Background: a stacker's tiller swivels on a round steel base, and its column hinges there. The bare hinge, gas spring and switch need a cover that keeps fingers out. Datum: the swivel axis and the base's top; "behind" is toward the operator.

- The base is 230 mm across and 8 thick, with a tongue 100 wide to 159 behind, and 76 wide from there to 167. On the tongue's end stands the lowered column's stop, 70 wide, 8 thick and 40 high. It has M5 threads 76 mm to each side and 15 behind the axis, and 22 to each side and 75 ahead.
- Two hinge plates stand 88.4 mm apart over their outsides, from 60 to 153 mm behind and up to 87 high. The hinge pin's ends stand out 3.4 mm further on each side.
- The column is 70 wide and 50 deep. It hinges 128 behind and 59 up, and swings from upright to 80° rearward.
- The cover must come off with the tiller in place.
- It gets knocks from hands and boots, indoors.
- 300 a year, in full view.

The cover needs a smooth outside and screw bosses inside. Vacuum forming can't give the bosses, so it is injection-moulded in ABS with a 3 mm wall. At 300 a year the mould must stay simple: two plates and no slides, so every wall leans with the opening direction, most of the outside by 3°. Only the four screw holes and the gaiter's two stud holes, all 3 mm long, are straight.

A low dome, 240 mm across, reaches down around the base's edge. A ridge 112 mm wide runs back over the hinge plates, and a small pad rises just ahead of the column. A 6 mm radius blends dome and ridge.

The column's window is 78 mm wide at its foot and 72.5 at the top, about 1.2 clear of the column on each side, and runs out through the rear wall. This lets the column swing down, and lets the cover lift up and forward past it. The two mould halves shut against each other in it.

The cover alone can't keep fingers out ahead of the column. With the tiller partly down, a gap of up to 21 mm opens there, and the gas spring shuts it to about 1 mm as the tiller rises. So a pleated rubber gaiter with closed sides covers the gap, 80 mm wide and 150 long when stretched. Push studs hold it in 6 mm holes, two in the pad and two in the column 50 mm above the pad, each pair 50 mm apart. With the tiller fully down, the two pairs are 134 mm from each other, so the gaiter reaches. The column's two holes are asked of its designer. The gaiter comes off before the cover, which must rise 95 mm to clear the hinge plates and passes the upright column with only about 1 mm to spare.

Fingers can get in behind the column too. With the tiller about 30° down, a gap of 15 mm is open between the column's back and its stop, and it shuts to nothing as the tiller is lowered. This needs a second such gaiter, 70 mm wide and 120 long when stretched. It is fixed to the stop's rear face and to the column's back 80 mm above the stop, and stays on when the cover comes off. It doesn't touch the cover, so it is asked of the designers of the stop and the column. The model still lacks both gaiters.

Four tapered wells take the screws down to a 3 mm floor on the base. Their bosses have 1.5 mm root radii, since knocks would start cracks there.

CAD program (CadQuery, mm):

```python
"""Turret cover.

The swivel axis is x = y = 0, and +y points behind. Heights count from the floor: the base's top lies at z = 834.
STEER_Y (the swivel axis) and HINGE (y, z) count y from the truck's load axle.
"""

import math
import cadquery as cq

STEER_Y = 675
TURRET_D, TURRET_Z, TURRET_T, TURRET_RIM, TURRET_X = 240, 826, 8, 858, 56
TURRET_TOP = TURRET_Z + TURRET_T
TURRET_PAD, TURRET_PAD_TOP, TURRET_BLEND = (92, (52, 102), 14), 935, 6
TURRET_SCREWS = [(s * x, y) for s in (1, -1) for x, y in ((76, 15), (22, -75))]
GAITER_STUDS, GAITER_HOLE = [(s * 25, 80) for s in (1, -1)], 6  # in the pad; they hold the gaiter ahead of the column
COLUMN = (70, 50)
HINGE = (803, 893)
SHELL_T = 3
DRAFT = 3
CLEAR = {3: 3.4, 4: 4.5, 5: 5.5, 6: 6.6, 8: 9, 10: 11, 12: 13.5, 16: 18}


def tan(a):
    return math.tan(math.radians(a))


def outline(corners, wall=0):
    """A sketch through corners (u, v), or (u, v, radius) where one is rounded; with wall, so far inside them."""
    face = cq.Face.makeFromWires(cq.Wire.makePolygon([cq.Vector(c[0], c[1], 0) for c in corners], close=True))
    for u, v, radius in (c for c in corners if len(c) > 2 and c[2]):
        corner = min(face.Vertices(), key=lambda p: math.dist(p.toTuple(), (u, v, 0)))
        face = face.fillet2D(radius, [corner])
    wire = face.outerWire()
    return cq.Sketch().face(wire.offset2D(-wall)[0] if wall else wire)


def oblong(u, v, radius=0):
    u, v = (s if isinstance(s, tuple) else (-s / 2, s / 2) for s in (u, v))
    return [(u[0], v[0], radius), (u[1], v[0], radius), (u[1], v[1], radius), (u[0], v[1], radius)]


def level(z):
    return cq.Workplane("XY", origin=(0, 0, z))


def moulded(plan, crown, radius, wall=0, draft=DRAFT):
    """A solid that rises with draft from its plan on the parting plane to a crown, which is drawn in YZ; with wall, the room inside it."""
    under_crown = cq.Workplane("YZ").placeSketch(outline(crown, wall)).extrude(200, both=True)
    form = level(TURRET_Z).placeSketch(outline(plan, wall)).extrude(120, taper=draft).intersect(under_crown)
    edges = [edge for face in form.faces().vals() if face.normalAt().z > 0.3 for edge in face.Edges()]
    border = [edge for edge in edges if sum(edge.isSame(other) for other in edges) == 1]
    return form.newObject(border).fillet(radius - wall)


def cone(d, length, start, draft=1):
    """A boss or a well that is d across at start, and widens upwards with its draft."""
    return cq.Workplane(obj=cq.Solid.makeCone(d / 2, d / 2 + length * tan(draft), length, cq.Vector(*start), cq.Vector(0, 0, 1)))


def turret_form(wall):
    """The turret cover as a solid about the swivel, so far inside its skin: a dome, a ridge that runs back to the hinge, and a pad ahead of the column."""
    rim = TURRET_D / 2
    dome = [(-20, TURRET_Z - 10), (rim + 10 * tan(DRAFT), TURRET_Z - 10), (rim - (TURRET_RIM - TURRET_Z) * tan(DRAFT), TURRET_RIM, 8), (38, 890, 40), (-20, 890)]
    crown = [(-125, 800), (180, 800), (180, 870), (140, 931, 30), (58, 931, 60), (-125, 864)]
    plan = [(-TURRET_X, -104, 30), (TURRET_X, -104, 30), (TURRET_X, 166, 12), (-TURRET_X, 166, 12)]

    half = outline(dome, wall).push([(rim, (TURRET_Z + 950) / 2)]).rect(2 * rim, 950 - TURRET_Z, mode="i")
    cap = cq.Workplane("YZ").placeSketch(half).revolve(360, (0, 0, 0), (0, 1, 0))
    ridge = moulded(plan, crown, 6, wall)
    form = cap.union(ridge)

    def in_joint(edge):
        """Whether an edge lies where the ridge meets the dome."""
        middle = cq.Vertex.makeVertex(*edge.positionAt(0.5).toTuple())
        return edge.Center().z > TURRET_Z + 1 and all(body.val().distance(middle) < 0.01 for body in (cap, ridge))

    form = form.newObject([edge for edge in form.edges().vals() if in_joint(edge)]).fillet(TURRET_BLEND + wall)
    return form.union(moulded(oblong(*TURRET_PAD), oblong(400, (800, TURRET_PAD_TOP)), 4, wall, 2))


room = turret_form(SHELL_T)
for x, y in TURRET_SCREWS:
    room = room.cut(cone(15, 70, (x, y, TURRET_TOP), 1.5))
    foot = cq.Vertex.makeVertex(x, y, TURRET_TOP)
    boss = min(room.faces("%CONE").vals(), key=lambda face: face.distance(foot))
    root = [edge for edge in boss.Edges() if edge.BoundingBox().zmin > TURRET_TOP + 1]
    room = room.newObject(root).fillet(SHELL_T / 2)  # the root of each screw's boss

cover = turret_form(0).cut(room)
for x, y in TURRET_SCREWS:
    cover = cover.cut(cone(10.5, 70, (x, y, TURRET_TOP + SHELL_T), 1.5))

# An opening that the core forms, narrowing from the parting plane
front, back = HINGE[0] - COLUMN[1] / 2 - 4 - STEER_Y, 190
cover = cover.cut(level(TURRET_Z).center(0, (front + back) / 2).rect(COLUMN[0] + 8, back - front).extrude(110, taper=1.5))

cover = cover.cut(level(TURRET_TOP).pushPoints(TURRET_SCREWS).circle(CLEAR[5] / 2).extrude(SHELL_T))
cover = cover.cut(level(TURRET_PAD_TOP - SHELL_T).pushPoints(GAITER_STUDS).circle(GAITER_HOLE / 2).extrude(SHELL_T))

result = cover
```
